- Closes the upper end of a vacuum bottle, and holds both a bellows and the mounting ring of a stem guide.
- Datum: the flat end of a ceramic tube, 60 mm outside and 50 inside, on which the part stands. Ceramic shrinks less than metal after the 820 °C assembly and must not crack.
- Mounting ring: 42 mm outside, 30 inside, 4 thick, lower edge chamfered 0.8. Its underside sits at 21.5 mm.
- Bellows: 30 mm bore, its mouth flared to a 1 mm radius, hanging below with its top end at 20.5 mm. It must be centred and free to slide about 2 mm until the joint sets.
- The guide's sleeve, 27.6 mm across, passes down the middle. Its 48 mm disc has its underside at 26.8 mm.
- Load: 10 Nm of twist through the ring; one bar outside.
- Vacuum-tight, non-magnetic; 20,000 a year.

One drawn piece can do all of this, which avoids extra vacuum joints. 304L sheet, 1 mm thick, is drawn to a cup, and further draws sink its centre and form a neck. The rim is then ground.

The cup is 57 mm across and 26 high, so it stays 0.8 mm below the guide's disc. Its thin wall meets the ceramic edge-on and can bend as the joint cools.

The centre is sunk by 4.5 mm. This hides the 4 mm ring below the brim and gives it a flat floor about 40 mm across. The dish's corner has a 2 mm radius, which the ring's chamfer clears to within 0.01 mm; the filler makes up the rest.

From the floor a neck runs down 5 mm. It is 29.9 outside, so the bellows' cuff slides on it with 0.1 mm on the diameter and can take up height errors before the filler freezes. Its 27.9 mm bore lets the guide's sleeve through.

CAD program (OpenSCAD, mm):

```openscad
// Moving cup. Stands on its rim. The dish holds the guide ring, and its neck centres the bellows.

$fn = 192;

CUP_D = 57;
MOVING_CUP_H = 26;
MOVING_CUP_R = 3.5;
CUP_T = 1;
DISH_DEPTH = 4.5;  // sunk centre of the moving cup
DISH_R = 2;
NECK_L = 5;  // drawn down from the dish, into the bellows' upper cuff
NECK_R = 1;
BRAZE_GAP = 0.1;  // on the diameter
BELLOWS_BORE = 30;
CUFF_SEAT_D = BELLOWS_BORE - BRAZE_GAP;

ARC_STEPS = 16;

slope = acos(1 - DISH_DEPTH / (2 * DISH_R + CUP_T));

// Centres of the bends, shared by both faces of the sheet
shoulder = [CUP_D / 2 - MOVING_CUP_R, MOVING_CUP_H - MOVING_CUP_R];
brim = [shoulder.x, MOVING_CUP_H - DISH_R - CUP_T];
corner = brim + (2 * DISH_R + CUP_T) * [-sin(slope), cos(slope)];
throat = [CUFF_SEAT_D / 2 + NECK_R, MOVING_CUP_H - DISH_DEPTH - NECK_R - CUP_T];

// first = 1 leaves out the start point, where the arc continues another
function arc(centre, r, from, to, first = 0) = [
    for (i = [first:ARC_STEPS])
        let (a = from + (to - from) * i / ARC_STEPS)
        centre + r * [cos(a), sin(a)]
];

// One face of the sheet, from the rim to the end of the neck
function face(inset) = concat(
    [[CUP_D / 2 - inset, 0]],
    arc(shoulder, MOVING_CUP_R - inset, 0, 90),
    arc(brim, DISH_R + CUP_T - inset, 90, 90 + slope, first = 1),
    arc(corner, DISH_R + inset, 270 + slope, 270, first = 1),
    arc(throat, NECK_R + CUP_T - inset, 90, 180),
    [[throat.x - (NECK_R + CUP_T - inset), throat.y - (NECK_L - NECK_R)]]
);

module cup() {
    outside = face(0);
    inside = face(CUP_T);
    rotate_extrude()
        polygon(concat(outside, [for (i = [len(inside) - 1:-1:0]) inside[i]]));
}

cup();
```
